A pool robot is lifted by a hollow arched handle made in two halves. Design the lower half, which also carries the handle down into the shell. Datum: robot's centre at floor level, z up, in mm.

- Grip: 24 wide, 23 high; its centre line is an arc of 164 radius in plan about (0, 16), through (0, 180, 218.5).
- The upper half meets it on a plane through that point, which drops 0.42 per mm towards y = 0. It has 4.1 mm sockets at (±42, 174.5).
- Shell wells at (±99, 146.7): floor at z = 127, 19.9 across there, its corner rounded to 0.7, opening 1.2° a side, with a 4.8 hole through the 3 mm floor.
- The grip's ends rest on feet whose tops pass through (±143.6, 97.6, 181.1), normal (±0.2, 0.45, 0.87).
- Posts of the upper half, 8.2 across, pass down at (±139, 101).
- Lift: 200 N upwards on the middle of the grip.
- Sun and chlorinated water; 60,000 a year.

Sun and pool water point to ASA, and the volume to injection moulding. The half opens along z, so the grip's sections stand upright and nothing undercuts.

Two struts reach down from the grip into the wells. They grow from 19.5 mm at the foot towards 22.6 mm at the grip, a little less steeply than the wells, so they go in freely and centre at the bottom. A 0.5 mm bevel leads them in. They are hollow with 2.4 mm walls, like the grip, which avoids thick sections that sink.

Each strut has a boss inside with a 3.3 mm hole, 14 mm deep, for a 4.2 mm thread-forming screw from under the well. The middle of the grip lies 33 mm outside the struts, so the lift pulls each of them with about 170 N and presses on the feet.

Two dowels, 4.2 mm at the root, line up the halves for welding by ultrasound. Along the middle of both seam walls stands a pointed ridge, 0.5 mm high and 1 mm wide, which melts in the weld. Flat faces would spread the sound over the whole 2.4 mm of wall and melt only in patches; the ridge melts first, and its 0.25 mm² makes a film of 0.1 mm across the wall. It stops 4 to 5 mm short of the seam's ends, where this half thins to an edge. Oval windows, 22 x 10 mm, let the upper half's posts through to the feet, so those fixings bypass the weld. The ends are cut to the feet's planes.

The part in FreeCAD (millimetres):

```python
"""Handle bottom."""

import math

import FreeCAD as App
import Part
from FreeCAD import Vector

DRAFT = 0.6
WALL = 2.5
PILOT = {4.2: 3.3, 3.5: 2.8, 2.9: 2.3}  # cored holes for thread-forming screws
BOSS_D = {4.2: 9, 3.5: 7.6, 2.9: 6.6}
HANDLE_Y, HANDLE_Z, HANDLE_BEND, HANDLE_SLOPE = 180, 218.5, 164, 0.42
GRIP_R = 12
GRIP_H = 11.5
GRIP_WALL = 2.4
RIDGE_H = 0.5  # it melts when the halves are welded
STRUT_X, STRUT_Z, STRUT_D, STRUT_TOP_D, STRUT_BLEND = 99, 127, 19.5, 22.6, 2.5
STRUT_LEAD = 0.5  # this bevel leads a strut into its well, and clears the round corner there
FOOT_X = 143
FOOT_Z = 178.5
FOOT_NORMAL = (0.2, 0.45, 0.87)
FOOT_T = 3
FOOT_SCREW_X, FOOT_SCREW_Y, FOOT_SEAT_Z, DOWEL_X = 139, 101, 168, 42
FOOT_BOSS_H = 21
FOOT_WINDOW, FOOT_WINDOW_TURN = (11, 5), 25  # an oval in the lower half clears each boss, and ends the wall in a land


def lean(height, draft=DRAFT):
    return abs(height) * math.tan(math.radians(draft))


def boss(d, height, at, draft=DRAFT):
    """A drafted round, d across where it starts."""
    return Part.makeCone(d / 2, d / 2 - lean(height, draft), height, at)


def oval(a, b, z):
    return Part.Wire(Part.Ellipse(Vector(0, 0, z), a, b).toShape())


def handle_point(x):
    """The middle of the rear handle's grip at x."""
    y = HANDLE_Y - HANDLE_BEND + math.sqrt(HANDLE_BEND**2 - x**2)
    return Vector(x, y, HANDLE_Z - HANDLE_SLOPE * (HANDLE_Y - y))


def foot_plane(sx):
    """The flat on the shell that a handle's foot stands on; its x runs along the grip."""
    flip = lambda v: Vector(sx * v.x, v.y, v.z)
    normal = Vector(*FOOT_NORMAL).normalize()
    way = handle_point(FOOT_X + 1) - handle_point(FOOT_X - 1)
    x_dir, z_dir = flip(way - normal * way.dot(normal)), flip(normal)
    origin = flip(Vector(FOOT_X, handle_point(FOOT_X).y, FOOT_Z))
    return App.Placement(origin, App.Rotation(x_dir, z_dir.cross(x_dir), z_dir, "ZXY"))


STRUT_Y = handle_point(STRUT_X).y
FOOT_SCREWS = [Vector(s * FOOT_SCREW_X, FOOT_SCREW_Y, FOOT_SEAT_Z) for s in (1, -1)]
SEAM_PLANE = App.Placement(
    Vector(0, HANDLE_Y, HANDLE_Z),
    App.Rotation(Vector(1, 0, 0), math.degrees(math.atan(HANDLE_SLOPE))),
)


def grip(wall=0):
    """The handle's arch; its sections stand upright, so that both halves leave their moulds along z."""
    sections = []
    for turn in (math.radians(a) for a in range(-75, 76, 10)):
        points = []
        for t in (math.radians(30 * k) for k in range(12)):
            reach = HANDLE_BEND + 1.047 * (GRIP_R - wall) * math.sin(t)
            y = HANDLE_Y - HANDLE_BEND + reach * math.cos(turn)
            z = HANDLE_Z - HANDLE_SLOPE * (HANDLE_Y - y) - 1.047 * (GRIP_H - wall) * math.cos(t)
            points.append(Vector(reach * math.sin(turn), y, z))
        curve = Part.BSplineCurve()
        curve.buildFromPolesMultsKnots(points, [1] * 13, [float(k) for k in range(13)], True, 3)
        sections.append(Part.Wire(curve.toShape()))
    return Part.makeLoft(sections, True, False, False, 8)


def under_feet():
    """All that lies below the tops of the rear handle's two feet."""
    blocks = []
    for side in (1, -1):
        block = Part.makeBox(110, 70, 60, Vector(-55, -35, FOOT_T - 60))
        block.Placement = foot_plane(side)
        blocks.append(block)
    return blocks


def weld_ridge(side, end):
    """A pointed ridge along the middle of the seam's outer or inner wall, as far as an angle just short of the feet."""
    root, sections = 0.2, []  # so deep it stands in the wall
    for turn in (math.radians(end * k / 6) for k in range(-6, 7)):
        points = []
        for across, rise in ((-RIDGE_H - root, -root), (0, RIDGE_H), (RIDGE_H + root, -root)):
            reach = HANDLE_BEND + side * (GRIP_R - GRIP_WALL / 2) + across
            y = HANDLE_Y - HANDLE_BEND + reach * math.cos(turn)
            points.append(Vector(reach * math.sin(turn), y, HANDLE_Z - HANDLE_SLOPE * (HANDLE_Y - y) + rise))
        sections.append(Part.makePolygon(points + points[:1]))
    return Part.makeLoft(sections, True, False, False, 8)


struts = [Vector(s * STRUT_X, STRUT_Y, STRUT_Z) for s in (1, -1)]
height = handle_point(STRUT_X).z - STRUT_Z + 6
taper = -math.degrees(math.atan2((STRUT_TOP_D - STRUT_D) / 2, height))

half = grip()
for strut in struts:
    half = half.fuse(boss(STRUT_D, handle_point(STRUT_X).z - STRUT_Z, strut, taper))

# where the struts run into the grip
joints = [
    e for e in half.Edges
    if e.BoundBox.ZMin > STRUT_Z + 1 and abs(abs(e.CenterOfMass.x) - STRUT_X) < STRUT_TOP_D / 2 + 1
]
half = half.makeFillet(STRUT_BLEND, joints)
half = half.makeChamfer(STRUT_LEAD, [e for e in half.Edges if e.CenterOfMass.z < STRUT_Z + 0.1])

half = half.cut(grip(GRIP_WALL))
for strut in struts:
    half = half.cut(boss(STRUT_D - 2 * GRIP_WALL, height, strut + Vector(0, 0, WALL), taper))

above_seam = Part.makeBox(400, 400, 60, Vector(-200, -200, 0))
above_seam.Placement = SEAM_PLANE
half = half.cut(above_seam)
for block in under_feet():
    half = half.cut(block)

for screw in FOOT_SCREWS:
    window = Part.makeLoft([oval(*[r + lean(z) for r in FOOT_WINDOW], z) for z in (0, FOOT_BOSS_H)], True)
    turn = -math.copysign(FOOT_WINDOW_TURN, screw.x)
    window.Placement = App.Placement(screw, App.Rotation(Vector(0, 0, 1), turn))
    half = half.cut(window)

for strut in struts:
    half = half.fuse(boss(BOSS_D[4.2] - 0.4, 15, strut + Vector(0, 0, 1)))
    half = half.cut(boss(PILOT[4.2], 14, strut))

for s in (1, -1):  # dowels
    half = half.fuse(boss(4.2, GRIP_H + 4, handle_point(s * DOWEL_X) - Vector(0, 0, GRIP_H - 1.3)))

half = half.fuse(weld_ridge(1, 63))
half = half.fuse(weld_ridge(-1, 56))

result = half
Part.show(result)
```
